- Brings up to 800 A from a busbar down to four copper pads in a power switch, with little inductance.
- Datum: cold-plate face, z up. Pads at z 6.0 lie on both sides of x 0, from x ±2 outward and y ±13 to ±28. Chips start at x ±10.5. The pads between y -12 and 12 belong to the other pole.
- Busbar: M8 screw at x -20, y 13.5, seat z 38, with 100 N up or down.
- The other pole's conductor comes up at x +1 and turns out to x +9.6 above z 15. Stay 1.5 mm away low down, and 15 mm above the case.
- A housing is lowered over the finished part. Its opening spans x -9 to -30.9, y -6.1 to 24.1. Resin between the upright and the wall at x -6.8 ties the two; it can be fed only from the tab's side.
- 60,000 a year.

One strip of 1.5 mm copper runs from busbar to pads without a joint. A progressive die pierces, notches and bends it, and it is nickel plated.

The tab is 29 mm wide. A 100 N pull acts 8.9 mm from the upright and gives 890/(29 × 1.5²/6) = 82 MPa at the bend. A 4 mm hole in the upright lets resin through and keys it. Beside that hole 37.5 mm² remains, or 21 A/mm².

Inside the case the strip steps inward to 1 mm from the middle line, close to the other pole, which keeps the current loop small. The step also gives some spring between tab and feet.

Four feet, each 5.5 mm wide, stand in pairs at the ends of the plate, one turned each way, and leave the middle free. They slope down and land flat from about x 5 to 9.5 on either side, over 2 mm from the pads' inner ends and 1 mm short of the chips.

The model, in CadQuery:

```python
"""Collector terminal."""

from math import radians, tan
import cadquery as cq

BASE_T = 5
DRAFT = 1
ROW_X = 20
HOLE_Y = 13.5
TOP_Z = 38
TAB_HOLE = 8.4
SHEET, BEND_R, LEG_X, TAB_X, TAB_END, TAB_R, NUB_W, NUB_H = 1.5, 1.5, 9.6, 30, 23.5, 0.8, 5, 0.3
COLLECTOR_TAB = 29
SHOULDER_Z, STEP_Z, PLATE_GAP, CROTCH_Z = 19.2, 15.3, 2, 12.2
HEEL_X, TOE_X, NEAR_SLOPE, FAR_SLOPE = 4, 9.5, 50, 30  # the feet slant down over the ceramics' rims, and land well inside their foils
COLLECTOR_FEET = [(-27, -21.5, 1), (-19.5, -14, -1), (14, 19.5, -1), (21.5, 27, 1)]  # from y, to y, toward x
KEY_D = 4
KEY_Z = 23
CERAMIC_T = 0.38
FOIL_T = 0.3
CERAMIC_Z = BASE_T + FOIL_T
FOIL_Z = CERAMIC_Z + CERAMIC_T
CHIP_Z = FOIL_Z + FOIL_T


def lean(height, draft=DRAFT):
    return height * tan(radians(draft))


def strip(points, y0, y1, thickness=SHEET, radius=BEND_R):
    """Sheet bent along a middle line of (x, z) corners, from y0 to y1."""
    middle_line = [cq.Vector(x, z) for x, z in points]
    outline = cq.Workplane("XZ", origin=(0, y1, 0))
    # up one face of the sheet, then back down the other
    for run in (middle_line, middle_line[::-1]):
        ways = [(b - a).normalized() for a, b in zip(run, run[1:])]
        offsets = [cq.Vector(-d.y, d.x) * (thickness / 2) for d in ways]
        start, end = run[0] + offsets[0], run[-1] + offsets[-1]
        if run is middle_line:
            outline = outline.moveTo(start.x, start.y)
        else:
            outline = outline.lineTo(start.x, start.y)
        for i, corner in enumerate(run[1:-1]):
            setback = (radius + thickness / 2) * tan(ways[i].getAngle(ways[i + 1]) / 2)
            a = corner - ways[i] * setback + offsets[i]
            b = corner + ways[i + 1] * setback + offsets[i + 1]
            outline = outline.lineTo(a.x, a.y).tangentArcPoint((b.x, b.y), relative=False)
        outline = outline.lineTo(end.x, end.y)
    return outline.close().extrude(y1 - y0)


def foot_slope(side, way):
    return NEAR_SLOPE if way == side else FAR_SLOPE


def foot_line(side, way):
    """A foot's middle line, from the plate by its knee and heel to the toe."""
    plate, sole = side * (PLATE_GAP + SHEET) / 2, CHIP_Z + SHEET / 2
    knee = sole + lean(abs(way * HEEL_X - plate), foot_slope(side, way))
    return [(plate, CROTCH_Z), (plate, knee), (way * HEEL_X, sole), (way * TOE_X, sole)]


side = -1
tab = COLLECTOR_TAB
feet = COLLECTOR_FEET

leg, plate = side * (LEG_X + SHEET / 2), side * (PLATE_GAP + SHEET) / 2
top, step, middle = TOP_Z - SHEET / 2, STEP_Z + SHEET / 2, TAB_END - tab / 2

terminal = strip([(side * TAB_X, top), (leg, top), (leg, SHOULDER_Z)], TAB_END - tab, TAB_END)
terminal = terminal.union(
    strip([(leg, SHOULDER_Z), (leg, step), (plate, step), (plate, CROTCH_Z)], feet[0][0], max(feet[-1][1], TAB_END))
)
for y0, y1, way in feet:
    terminal = terminal.union(strip(foot_line(side, way), y0, y1))

terminal = (
    terminal.edges()
    .filter(lambda e: e.geomType() == "LINE" and abs(e.Length() - SHEET) < 1e-4)
    .fillet(TAB_R)
)

# what is left of the tie to the strip
nub = cq.Workplane("XY", origin=(side * TAB_X, middle, top)).box(2 * NUB_H, NUB_W, SHEET)
tab_hole = cq.Workplane("XY", origin=(side * ROW_X, HOLE_Y, TOP_Z)).circle(TAB_HOLE / 2).extrude(-SHEET)
key_hole = cq.Workplane("YZ", origin=(leg, middle, KEY_Z)).circle(KEY_D / 2).extrude(SHEET, both=True)

result = terminal.union(nub).cut(tab_hole).cut(key_hole)
```
